- Rear half of a cup that holds the foot of a propane cylinder on the side of a machine.
- Datum: the cup's axis; z = 0 at its bottom; the machine lies toward -x.
- Cylinder: 318 across, 70 kg, jolts of 2 g. Dented ones must go in too.
- Machine frame: a flat face at x = -171, with M8 threads at y = ±46, z = 15.6. Button heads, 14 across, lie inside the cup.
- Floor plate from z = 2 to 3.9; it fills the cup.
- Front half: meets this piece at x = 72, y = ±153, and is 126 high, so that the cylinder needs less lifting.
- Upper holder: stands on this piece along a seam at z = 246, from the back round to x = 20.
- Two splices, 4.8 thick: welded inside this piece, in the bends at x = -34, y = ±169, from z = 221 up past the seam to z = 281. The upper holder is screwed to them.
- Outdoors, knocked by steel cylinders.
- 800 a year.

A rolled shell would touch the flat frame along one line only. I fold the cup instead: nine flats with eight bends, from 1.9 mm DC01, laser-cut and powder coated after welding. The back flat is 140 mm wide, so both bolts at ±46 sit on solid contact.

The flats stand 169 mm from the axis. That makes 338 across for a cylinder of 318, so 20 mm in all. Between the two splices it is only 328, so 10 mm in all is what dents and dirt may take up.

The back is 246 mm high, to meet the upper holder. From x = 20 its edge slopes down to 126 mm at the joint with the front half, so it never stands in the way of a cylinder coming in.

At 2 g the cylinder weighs 1,373 N. If the two lower bolts carry it alone, each presses with 687 N on 8 x 1.9 mm of sheet: 45 MPa.

CAD program (FreeCAD, mm):

```python
"""Cup back."""

import math
import FreeCAD as App
import Part
from FreeCAD import Vector

T19 = 1.9
T95 = 9.53
T190 = 19.05
CLEAR = {3: 3.4, 4: 4.5, 5: 5.5, 6: 6.6, 8: 9, 10: 11}  # clearance holes, ISO 273
RAIL = 38.1
BASE_TOP = 292
TABLE_H = 55
TABLE_Z = BASE_TOP + T190
DECK_Z = TABLE_Z + TABLE_H
RAIL_Z = DECK_Z + T95
RAIL_MID = RAIL_Z + RAIL / 2
HOLDER_IN = 169
HOLDER_BOLT = 46
FACETS = (0, 45, 67.5, 90, 112.5, 135, 157.5, 180)  # each facet's turn from the back
CUP_Z = 379
CUP_TOP = 505
SEAM_Z = 625
HOLDER_EDGE = 20
CUP_JOINT = 8
SLANT_Z = 598
X = Vector(1, 0, 0)
Z = Vector(0, 0, 1)
SIDES = (-1, 1)


def heading(degrees, length=1):
    return Vector(math.cos(math.radians(degrees)), math.sin(math.radians(degrees)), 0) * length


def drill(shape, d, points, way=Z, depth=20):
    """Holes along way, each reaching half the depth to either side of its point."""
    return shape.cut([Part.makeCylinder(d / 2, depth, p - way * (depth / 2), way) for p in points])


def bent_line(points, radii, side):
    """Straights and arcs along the points, shifted to the left by side."""
    ways = [(b - a).normalize() for a, b in zip(points, points[1:])]
    lefts = [Vector(-w.y, w.x, 0) for w in ways]
    edges = []
    last = points[0] + lefts[0] * side
    for k, r in enumerate(radii):
        turn = math.atan2(ways[k].cross(ways[k + 1]).z, ways[k].dot(ways[k + 1]))
        reach, hand = r * math.tan(abs(turn) / 2), math.copysign(1, turn)
        start = points[k + 1] - ways[k] * reach + lefts[k] * side
        end = points[k + 1] + ways[k + 1] * reach + lefts[k + 1] * side
        between = (lefts[k] + lefts[k + 1]).normalize()
        middle = start + (between - lefts[k]) * (side - hand * r)
        edges.append(Part.LineSegment(last, start).toShape())
        edges.append(Part.Arc(start, middle, end).toShape())
        last = end
    edges.append(Part.LineSegment(last, points[-1] + lefts[-1] * side).toShape())
    return edges


def folded(points, t):
    """A bent sheet seen along its bends: the metal lies left of the way through the points; inside radii are t."""
    ways = [b - a for a, b in zip(points, points[1:])]
    radii = [t + t * (a.cross(b).z > 0) for a, b in zip(ways, ways[1:])]
    near, far = bent_line(points, radii, 0), bent_line(points, radii, t)
    first = Part.LineSegment(far[0].Vertexes[0].Point, near[0].Vertexes[0].Point).toShape()
    last = Part.LineSegment(near[-1].Vertexes[-1].Point, far[-1].Vertexes[-1].Point).toShape()
    return Part.Face(Part.Wire(near + [last] + far[::-1] + [first]))


def on_facet(angle, s, z=0, inward=0):
    """A point on the inside of a facet: s runs away from the back, z up."""
    return heading(180 - angle, HOLDER_IN - inward) + heading(90 - angle, s) + Z * z


def facet_corners(angles):
    return [heading(180 - (a + b) / 2, HOLDER_IN / math.cos(math.radians(b - a) / 2)) for a, b in zip(angles, angles[1:])]


def trim(shape, angle, points):
    """Cuts square through one facet."""
    corners = [on_facet(angle, s, z - CUP_Z, -8) for s, z in points]
    outline = Part.Face(Part.makePolygon(corners + corners[:1]))
    return shape.cut(outline.extrude(heading(180 - angle, -16)))


FACET_HALF = HOLDER_IN * math.tan(math.radians(FACETS[2] - FACETS[1]) / 2)
FACET_FLAT = FACET_HALF - 0.5

over = SEAM_Z + 5
section = folded([on_facet(0, 0), *facet_corners(FACETS[:5]), on_facet(112.5, CUP_JOINT)], T19)
cup = section.extrude(Z * (SEAM_Z - CUP_Z))
cup = trim(cup, 90, [(HOLDER_EDGE, over), (HOLDER_EDGE, SEAM_Z), (FACET_FLAT - 3, SLANT_Z), (40, SLANT_Z), (40, over)])
cup = trim(cup, 112.5, [(-35, over), (-35, SLANT_Z), (-FACET_FLAT, SLANT_Z), (CUP_JOINT, CUP_TOP), (20, CUP_TOP), (20, over)])
cup = cup.fuse(cup.mirror(Vector(0, 0, 0), Vector(0, 1, 0))).removeSplitter()
cup = drill(cup, CLEAR[8], [Vector(-HOLDER_IN, s * HOLDER_BOLT, RAIL_MID - CUP_Z) for s in SIDES], X)

result = cup
Part.show(result)
```
